- Shares out oil at the top of a test chair's pedestal: pressure on the left, return on the right.
- Datum: a point on the face of a flat, upright mounting pad, on its centre line and 7 mm below its two screw threads. Sizes are to the side, up, and back from the pad.
- The pad has M6 threads 68 mm to each side, 7 mm up.
- Two supply tubes arrive from below, 36 mm to each side and 32 mm back, with G1/4 fittings.
- Four lines leave backward, 36 and 62 mm to each side and 24 mm up, also G1/4. Their union nuts are 22 mm across flats.
- Between them sits a bypass valve that can join the two sides. Its ways are 10 mm to each side, 24 mm up; its four M5 screws are 16 mm to each side, 12 and 33 mm up.
- A bearing housing passes 46 mm above the datum. Up to 80 mm of depth is free.
- The pedestal's two posts stand with their inner faces 75 mm to each side, and reach 14 mm back.
- 10 MPa, 5 L/min. One a year.

Seven connections on two circuits suit one drilled block better than a cluster of tees. I mill it from 6061 bar, 148 mm wide, 42 mm high and 66 mm deep, which passes 4 mm under the bearing housing and 1 mm inside each post.

Each circuit has one long 7 mm way, drilled in from its end of the block at 24 mm up and 32 mm back. Every port on that side meets it. The two ways stop short of the middle and leave nearly 6 mm of metal between pressure and return. Their open ends are threaded G1/4 for plugs. These must be no more than 8 mm long and sit flush, because the outer ports' ways cross the threads from 8.5 mm in.

Two 4.8 mm holes lead from the ways to the bypass valve's face. At 5 L/min the oil moves at 83 / 0.385 = 216 cm/s in a 7 mm way, which is gentle.

Two M6 screws pass right through the block below the ways, where their heads clear the fittings.

The model, in build123d:

```python
"""Head manifold."""

from functools import cache
from build123d import *

HEAD_BLOCK = (148, 42, 66)
HEAD_WAY_UP = 24
HEAD_WAY_BACK = 32
HEAD_PORT_XS, HEAD_BLOCK_SCREWS = (36, 62), [(-68, 7), (68, 7)]
HAND_VALVE_SCREWS = [(-16, 33), (16, 33), (-16, 12), (16, 12)]
OIL_WAY = 4.8
X, Y, Z = Vector(1, 0, 0), Vector(0, 1, 0), Vector(0, 0, 1)
CUT = Mode.SUBTRACT
G4, G2 = 13.16, 20.96  # ISO 228 G1/4 and G1/2
PITCH = {3: 0.5, 4: 0.7, 5: 0.8, 6: 1, 8: 1.25, 10: 1.5, 12: 1.75, 16: 2, 20: 1.5, 30: 1.5, 60: 2, G4: 1.337, G2: 1.814}
CLEARANCE = {3: 3.4, 4: 4.5, 5: 5.5, 6: 6.6, 8: 9, 10: 11, 12: 13.5, 16: 17.5}


def level(points, z):
    return [(x, y, z) for x, y in points]


def facing(point, way, x=None):
    """A place whose +Z points the given way."""
    return Plane(origin=point, x_dir=x, z_dir=way).location


def seats(points, way, frame=Location()):
    return [frame * facing(p, way) for p in points]


def bore(points, way, *profile):
    """Cuts a hole of the profile (radius, depth) at each point."""
    rim = Wire.make_polygon([(0, 0, 0), *((r, 0, depth) for r, depth in profile), *([(0, 0, profile[-1][1])] if profile[-1][0] else [])])
    with Locations(*seats(points, way)):
        add(Solid.revolve(Face(rim), 360, Axis.Z), mode=CUT)


def drill(d, points, way, depth, blind=False):
    bore(points, way, (d / 2, 0), (d / 2, depth), *[(0, depth + 0.3 * d)] * blind)


def clear(size, points, way, depth):
    drill(CLEARANCE[size], points, way, depth)


def tap(size, points, way, depth, through=False):
    core, pilot = round((size - PITCH[size]) * 20) / 40, depth + 3 * PITCH[size]
    bore(points, way, (size / 2, 0), (size / 2, depth), *([] if through else [(core, depth), (core, pilot), (0, pilot + 0.6 * core)]))


def port(size, points, way, reach, through=False):
    """A pipe thread and the oil way behind it."""
    depth, r = {G4: (12, 3.5), G2: (15, 5.5)}[size]
    core = round((size - PITCH[size]) * 20) / 40
    bore(points, way, (size / 2, 0), (size / 2, depth), (core, depth), (core, depth + 4), (r, depth + 4 + 0.6 * (core - r)), (r, reach), *[(0, reach + 0.6 * r)] * (not through))


def plate(face, thickness, mode=Mode.ADD, z=0):
    extrude(Pos(0, 0, z) * face, amount=thickness, dir=Z, mode=mode)


def rounded(width, height, radius, at=(0, 0)):
    with BuildSketch() as face:
        with Locations(at):
            RectangleRounded(width, height, radius)
    return face.sketch


@cache
def make_head_manifold():
    """Pressure on the left, return on the right; the bypass valve joins the two.

    The origin is the datum on the pad's face: X is to the side, Y up and Z back.
    """
    w, h, depth = HEAD_BLOCK
    with BuildPart() as body:
        plate(rounded(w, h, 3, (0, h / 2)), depth)
        for side in (-1, 1):
            port(G4, [(side * w / 2, HEAD_WAY_UP, HEAD_WAY_BACK)], -side * X, w / 2 - 5)
            port(G4, [(side * HEAD_PORT_XS[0], 0, HEAD_WAY_BACK)], Y, HEAD_WAY_UP + 5)
            port(G4, [(side * x, HEAD_WAY_UP, depth) for x in HEAD_PORT_XS], -Z, depth - HEAD_WAY_BACK + 5)
            drill(OIL_WAY, [(side * 10, HEAD_WAY_UP, depth)], -Z, depth - HEAD_WAY_BACK + 5, blind=True)
        clear(6, level(HEAD_BLOCK_SCREWS, 0), Z, depth)
        tap(5, level(HAND_VALVE_SCREWS, depth), -Z, 11)
    return body.part


result = make_head_manifold()
```
